A 95 kg tower on wheels needs an arm at each corner to carry a caster outside its round base. Heights are from the floor; distances outward are from the vertical mounting face.

- The base plate's edge offers a flat about 92 mm wide, from 73 to 85.7 mm high. It has three M6 threads at 79.35 mm, spaced 30 mm.
- Above it, flush with the flat, stands a block 19 mm wide that reaches 174.6 mm. It has M6 threads at 125 and 167 mm, on the centre line. All threads are 17 mm deep.
- The caster has an M12 × 25 stem and a 62 mm head. The head's top face is at 185 mm and its swivel axis 145 mm out. The wheel trails by 42 mm in any direction.
- Worst load: the tower rocks on two casters, so one carries 466 N.
- Feet and trolleys will hit it.
- 400 a year.

The caster's face lies above the base plate, so the part is an angle: a leg down the mounting face and an arm out over the caster. I saw slices from a 6061-T6 angle profile and mill the plan shape, which saves hollowing a block.

The arm is 26 mm thick, so the 25 mm stem is threaded over its full length and doesn't stick out. It tapers from 92 mm to a 72 mm neck and ends in a 92 mm round pad over the caster's head.

With the wheel trailing outward, the load acts 187 mm from the face. The leg pivots on the block's top and pulls at its foot: 466 × 187 / 95 = 917 N, shared by three M6. The leg is 16 mm thick. At the upper screw it sees at most 466 × 179 / 3,349 = 25 MPa. A 10 mm radius fills the inner corner. The screws are countersunk, so nothing catches a shoe, and the top edge is chamfered 2 mm.

The model, in OpenSCAD:

```openscad
// Outrigger. Its mounting face lies on x = 0 and the leg's lower end on z = 0, which is 71 mm above the floor.

$fn = 96;
eps = 0.01;

PLATE = 12.7; // the base plate's thickness
CLEAR = 6.6; // M6 clearance hole
COUNTERSINK = 13.5; // for ISO 10642 heads
BASE_FLAT = 260;
BASE_Z = 73;
RIM_SCREWS = [-30, 0, 30];
BRACE_Z = [125, 167]; // the outrigger's upper screws
LEG_T = 16; // the outrigger's upright leg
LEG_W = 92;
LEG_Z = 71;
ARM_T = 26;
ARM_ROOT_R = 10;
NECK_W = 72;
PAD_D = 92;
ARM_CHAMFER = 2;
CASTER_R = 405;
CASTER_H = 185;
CASTER_STEM = 12;
ARM_L = CASTER_R - BASE_FLAT;
LEG_H = CASTER_H + ARM_T - LEG_Z;
NECK_R = 10;
NECK_AT = ARM_L - sqrt(pow(PAD_D / 2, 2) - pow(NECK_W / 2, 2));

TAPER_X = LEG_T + ARM_ROOT_R; // where the arm starts to taper
TAPER = atan((LEG_W - NECK_W) / 2 / (NECK_AT - TAPER_X));

// The neck fillet's centre, seen from the pad's centre
PAD_TO_SIDE = LEG_W / 2 * cos(TAPER) - (ARM_L - TAPER_X) * sin(TAPER);
NECK_ANGLE = 90 - TAPER + acos((PAD_TO_SIDE + NECK_R) / (PAD_D / 2 + NECK_R));
NECK_C = [ARM_L, 0] + (PAD_D / 2 + NECK_R) * [cos(NECK_ANGLE), sin(NECK_ANGLE)];

function arc(c, r, from, to, steps) =
    [for (i = [0:steps]) let (a = from + (to - from) * i / steps) c + r * [cos(a), sin(a)]];

// The outrigger from above: a tapered arm that ends in a round pad.
function arm_plan(inset = 0) =
    let (
        side = concat(
            [[inset, LEG_W / 2 - inset],
             [TAPER_X - inset * tan(TAPER / 2), LEG_W / 2 - inset]],
            arc(NECK_C, NECK_R + inset, 270 - TAPER, 180 + NECK_ANGLE, 24)
        ),
        pad = arc([ARM_L, 0], PAD_D / 2 - inset, NECK_ANGLE, -NECK_ANGLE, 96)
    )
    concat(
        side,
        [for (i = [1:len(pad) - 2]) pad[i]],
        [for (i = [len(side) - 1:-1:0]) [side[i].x, -side[i].y]]
    );

// The plan at full height, with its upper edges chamfered.
module arm_blank() {
    outer = arm_plan();
    inner = arm_plan(ARM_CHAMFER);
    n = len(outer);
    polyhedron(
        points = concat(
            [for (p = outer) [p.x, p.y, 0]],
            [for (p = outer) [p.x, p.y, LEG_H - ARM_CHAMFER]],
            [for (p = inner) [p.x, p.y, LEG_H]]
        ),
        faces = concat(
            [[for (i = [n - 1:-1:0]) i]],
            [for (k = [0, n], i = [0:n - 1])
                let (j = (i + 1) % n) [k + i, k + j, k + n + j, k + n + i]],
            [[for (i = [0:n - 1]) 2 * n + i]]
        )
    );
}

LEG_SCREWS = concat(
    [for (y = RIM_SCREWS) [y, BASE_Z + PLATE / 2 - LEG_Z]],
    [for (z = BRACE_Z) [0, z - LEG_Z]]
);

// The extrusion that the outrigger is cut from.
module angle_section() {
    tip = ARM_L + PAD_D / 2 + 1;
    under = LEG_H - ARM_T;
    polygon(concat(
        [[0, 0], [LEG_T, 0]],
        arc([LEG_T + ARM_ROOT_R, under - ARM_ROOT_R], ARM_ROOT_R, 180, 90, 24),
        [[tip, under], [tip, LEG_H], [0, LEG_H]]
    ));
}

// A countersunk hole along x, with its head at x = LEG_T.
module leg_screw() {
    sink = (COUNTERSINK - CLEAR) / 2;
    rotate([0, 90, 0]) {
        translate([0, 0, -eps])
            cylinder(d = CLEAR, h = LEG_T + 2 * eps);
        translate([0, 0, LEG_T - sink])
            cylinder(r1 = CLEAR / 2, r2 = COUNTERSINK / 2 + eps, h = sink + eps);
    }
}

difference() {
    intersection() {
        rotate([90, 0, 0])
            linear_extrude(2 * LEG_W, center = true)
                angle_section();
        arm_blank();
    }
    translate([ARM_L, 0, LEG_H - ARM_T - 1])
        cylinder(d = CASTER_STEM, h = ARM_T + 2); // M12
    for (s = LEG_SCREWS)
        translate([0, s[0], s[1]])
            leg_screw(); // ISO 10642 M6
}
```
